Job: hold the top right of an ATV's front guard to a lug on the rack frame.

Datum: centre of the M8 hole in the lug's level top face. "Out" means away from the vehicle's middle.
- Lug: 20 mm wide, centred on the hole.
- Bolt: M8 flange bolt from above, on a 28 x 3 washer.
- The lug may be 2 mm off to either side and 4 mm off fore or aft. Leave something for weld distortion.
- Guard: a 32 mm tube with a 2 mm wall. Its axis passes 173 mm ahead, 49 mm below and 2 mm out from the datum. Per 100 mm outward it falls 59 mm and runs 17 mm forward.
- A separate 4 mm rib is welded under this part's outer edge. At the tube it reaches 19 mm below the part's top face.
- Load: 1,700 N fore and aft at the bolt, which makes 73 N·m at the tube.
- 1,500 a year; outdoors. The guard is powder coated after welding, this part with it.

The tube lies lower than the lug, so the part is an arm that rises at 20° and folds once into a level tab. I make it from 4 mm S235 sheet, 32 mm wide, laser cut and folded to a 4 mm inside radius. That thickness is twice the tube's wall, which welds well. With the rib the section modulus is about 350 mm³, and 73 N·m gives some 210 MPa against 235.

The slot is 20 x 14. It gives an M8 bolt 3 mm to either side and 6 mm fore and aft, or 5 mm when the bolt is already 2 mm to one side.

The slot's centre is 14 mm from the inner edge and 16 mm from the end, so a centred washer lies wholly on the tab. It also leaves the outer edge far enough from the lug for the rib to hang beside it. The cost is narrow webs of 6 and 7 mm.

The arm's blank is 138 mm long up to the fold, and its front end is then coped with a 32 mm saw.

The part in FreeCAD (millimetres):

```python
"""Right upper bracket.

The origin is where the fold starts, in the middle of the arm's top face.
X points out, y back up the arm and z down through the sheet.
The brief's datum lies at (-2, 38, 17.6).
"""

import math
import FreeCAD as App
import Part
from FreeCAD import Vector

HOOP_D = 32  # the guard's tube that carries the arm, called the upper hoop below
TUBE_BEND_R = 80  # on the centre line
SAW_RUN = 45  # of the hole saw, to either side of a saddle
NOSE = (0, 0, 0)  # main tube, from its middle outward
DIP = (256, 46, 18)
TIP = (547, 206, 220)
SHOULDER = (270, 90, 182)  # brow tube
CROWN = (164, 102, 224)  # upper hoop
BROW_AT = 172  # main tube, from its middle
UPPER_HOOP_AT = 188  # brow tube, from its foot
CORNER_R = 6
ARM_T, ARM_R = 4, 4  # sheet, and inside radius of the fold
ARM_KINK = (229, 222, 238)  # where the fold starts, in the middle of the top face
ARM_L, ARM_W = 138, 32  # the length is the blank's, before it is coped to the hoop
TAB_L = 55
ARM_FOLD = 20  # the arm rises at this angle, and its tab lies level
ARM_SLOT = (20, 14)  # along the tab, for an M8 flange bolt from above on an ISO 7094 washer, 28 x 3
ARM_SLOT_AT = (14, 16)  # from the inner edge and from the end, so far in that the washer lies wholly on the tab
OUT, BACK, UP = Vector(0, 1, 0), Vector(0, 0, -1), Vector(-1, 0, 0)  # the vehicle's left, back and up; on this side OUT points to the middle


def spot(corner):
    """A point on the vehicle's right side."""
    out, back, up = corner
    return OUT * -out + BACK * back + UP * up


def way(start, end):
    return (end - start).normalize()


def brow_foot():
    """Where the brow tube stands on the main tube, past the bend at the nose."""
    along = way(spot(NOSE), spot(DIP))
    half_bend = along.getAngle(-OUT)
    return spot(NOSE) + along * (BROW_AT + TUBE_BEND_R * (math.tan(half_bend) - half_bend))


def hoop_end():
    """Where the upper hoop lands on the brow tube, within the bend at the shoulder."""
    foot, shoulder = brow_foot(), spot(SHOULDER)
    into, onward = way(foot, shoulder), way(shoulder, spot(TIP))
    bend = into.getAngle(onward)
    inward = (onward - into * math.cos(bend)).normalize()
    straight = (shoulder - foot).Length - TUBE_BEND_R * math.tan(bend / 2)
    turn = (UPPER_HOOP_AT - straight) / TUBE_BEND_R
    return (
        foot
        + into * (straight + TUBE_BEND_R * math.sin(turn))
        + inward * (TUBE_BEND_R * (1 - math.cos(turn)))
    )


def side(y, z):
    """A point of the side view, on the arm's inner edge."""
    return Vector(-ARM_W / 2, y, z)


def on_fold(r, angle):
    """A point of the fold in the side view, at radius r from the hinge."""
    a = math.radians(angle)
    return side(r * math.sin(a), hinge_z - r * math.cos(a))


hinge_z = ARM_T + ARM_R

# arm and fold, in side view
profile = Part.Wire([
    Part.LineSegment(side(-ARM_L, 0), side(0, 0)).toShape(),
    Part.Arc(side(0, 0), on_fold(hinge_z, ARM_FOLD / 2), on_fold(hinge_z, ARM_FOLD)).toShape(),
    Part.LineSegment(on_fold(hinge_z, ARM_FOLD), on_fold(ARM_R, ARM_FOLD)).toShape(),
    Part.Arc(on_fold(ARM_R, ARM_FOLD), on_fold(ARM_R, ARM_FOLD / 2), side(0, ARM_T)).toShape(),
    Part.LineSegment(side(0, ARM_T), side(-ARM_L, ARM_T)).toShape(),
    Part.LineSegment(side(-ARM_L, ARM_T), side(-ARM_L, 0)).toShape(),
])
arm = Part.Face(profile).extrude(Vector(ARM_W, 0, 0))

# tab, drawn flat and folded up
slot_x, slot_y = ARM_SLOT_AT[0] - ARM_W / 2, TAB_L - ARM_SLOT_AT[1]
slot_r = ARM_SLOT[1] / 2
left, right = slot_x - slot_r, slot_x + slot_r
low, high = slot_y - ARM_SLOT[0] / 2 + slot_r, slot_y + ARM_SLOT[0] / 2 - slot_r
outline = Part.Wire([
    Part.LineSegment(Vector(right, low, 0), Vector(right, high, 0)).toShape(),
    Part.Arc(Vector(right, high, 0), Vector(slot_x, high + slot_r, 0), Vector(left, high, 0)).toShape(),
    Part.LineSegment(Vector(left, high, 0), Vector(left, low, 0)).toShape(),
    Part.Arc(Vector(left, low, 0), Vector(slot_x, low - slot_r, 0), Vector(right, low, 0)).toShape(),
])
slot = Part.Face(outline).extrude(Vector(0, 0, ARM_T))

tab = Part.makeBox(ARM_W, TAB_L, ARM_T, Vector(-ARM_W / 2, 0, 0))
corner_middle = Vector(-ARM_W / 2, TAB_L, ARM_T / 2)
corner_edges = [e for e in tab.Edges if e.CenterOfMass.isEqual(corner_middle, 1e-6)]
tab = tab.makeFillet(CORNER_R, corner_edges).cut(slot)
tab = tab.rotated(Vector(0, 0, hinge_z), Vector(1, 0, 0), ARM_FOLD)

# saddle for the upper hoop, which is straight where the arm meets it
fold = math.radians(ARM_FOLD)
arm_x = -OUT
arm_z = UP * -math.cos(fold) + BACK * math.sin(fold)
arm_plane = App.Placement(
    spot(ARM_KINK),
    App.Rotation(arm_x, arm_z.cross(arm_x), arm_z, "ZXY"),
)
to_arm = arm_plane.inverse()
crown = to_arm.multVec(spot(CROWN))
along = way(crown, to_arm.multVec(hoop_end()))
centre = crown - along * (crown.x / along.x)
saddle = Part.makeCylinder(HOOP_D / 2, 2 * SAW_RUN, centre - along * SAW_RUN, along)

result = arm.fuse(tab).removeSplitter().cut(saddle).removeSplitter()
Part.show(result)
```
